- A 4 kg battery pack, 110 x 138 mm underneath, stands on this part in a robot's torso. For charging it is pulled out by hand along its 138 mm side, from under a foam pad of 80 x 20 mm that is squeezed from 3 to 2.2 mm on its top.
- The torso's aluminium floor has a recess for the part: 110.6 x 138.6 mm, 2 mm deep, corner radius 5.5 mm.
- Eight countersunk screw heads and a 20 mm hole lie in the recess's floor. The pack's plastic case must not catch on them, or on the recess's edge.
- The part has to stay behind when the pack slides out, and come out without tools.
- Dry, indoors; five a year.

The pack has to slide, and the mat must not go with it. Polypropylene is slippery against a plastic case: at a friction of about 0.3, the pack's weight of 39 N asks for a pull of only some 12 N. The foam pad adds to that. If a soft foam presses with about 10 kPa, that is 16 N on its 1600 mm2; at 0.3 under the pack and about 0.5 on the foam, it takes 13 N more. The whole pull is then some 25 N, still easy by hand.

The mat is 3 mm thick in a 2 mm recess. It stands 1 mm proud, so the pack passes over the recess's edge without touching the aluminium. The other 2 mm are caught by that edge, which holds the mat against the pull with no glue or screws.

At 110 x 138 mm it has 0.3 mm of play all round and lifts out by hand. Its 6 mm corners clear the recess's 5.5 mm ones. The sheet is left whole, so it bridges the screw heads and the hole. It is cut from flat sheet, which needs no tool worth mentioning for five pieces.

The model, in build123d:

```python
"""Battery mat."""

import math
from build123d import *

BATTERY = (110, 138, 166)
MAT_T = 3


def polar(r, angle):
    return r * math.cos(math.radians(angle)), r * math.sin(math.radians(angle))


def belt(*wheels):
    """The face inside a belt that runs anticlockwise round wheels (u, v, radius); a negative radius is a hollow, 0 a sharp corner."""
    pairs = list(zip(wheels, wheels[1:] + wheels[:1]))
    normals = [math.degrees(math.atan2(q - v, p - u) - math.asin(round((s - r) / math.hypot(p - u, q - v), 12))) - 90 for (u, v, r), (p, q, s) in pairs]
    edges = []
    for ((u, v, r), (p, q, s)), out, onward in zip(pairs, normals, normals[1:] + normals[:1]):
        a, b = Vector(u, v) + Vector(polar(r, out)), Vector(p, q) + Vector(polar(s, out))
        if (b - a).length > 1e-4:
            edges.append(Edge.make_line(a, b))
        if s:
            start, end = (out, onward) if s > 0 else (onward + 180, out + 180)
            edges.append(Edge.make_circle(abs(s), Plane((p, q, 0)), start % 360, end % 360))
    return Face(Wire(edges))


def outline(*corners):
    """The face inside anticlockwise corners (u, v) or (u, v, fillet radius)."""
    wheels = []
    for a, b, c in zip(corners[-1:] + corners[:-1], corners, corners[1:] + corners[:1]):
        at, r = Vector(b[:2]), b[2] if len(b) > 2 else 0
        back, on = (Vector(a[:2]) - at).normalized(), (Vector(c[:2]) - at).normalized()
        centre = at + (back + on) * (r / abs(on.cross(back).Z)) if r else at
        wheels.append((centre.X, centre.Y, math.copysign(r, on.cross(back).Z)))
    return belt(*wheels)


def slab(face, plane, start, end, mode=Mode.ADD):
    """Extrudes a sketch between two offsets of a plane."""
    extrude(plane.offset(start) * face, end - start, dir=plane.z_dir, mode=mode)


def pad(w, h, r=0, u=0, v=0):
    return outline(*[(u + a * w / 2, v + b * h / 2, r) for a, b in ((-1, -1), (1, -1), (1, 1), (-1, 1))])


with BuildPart() as mat:
    slab(pad(*BATTERY[:2], 6), Plane.XY, 0, MAT_T)

result = mat.part
```
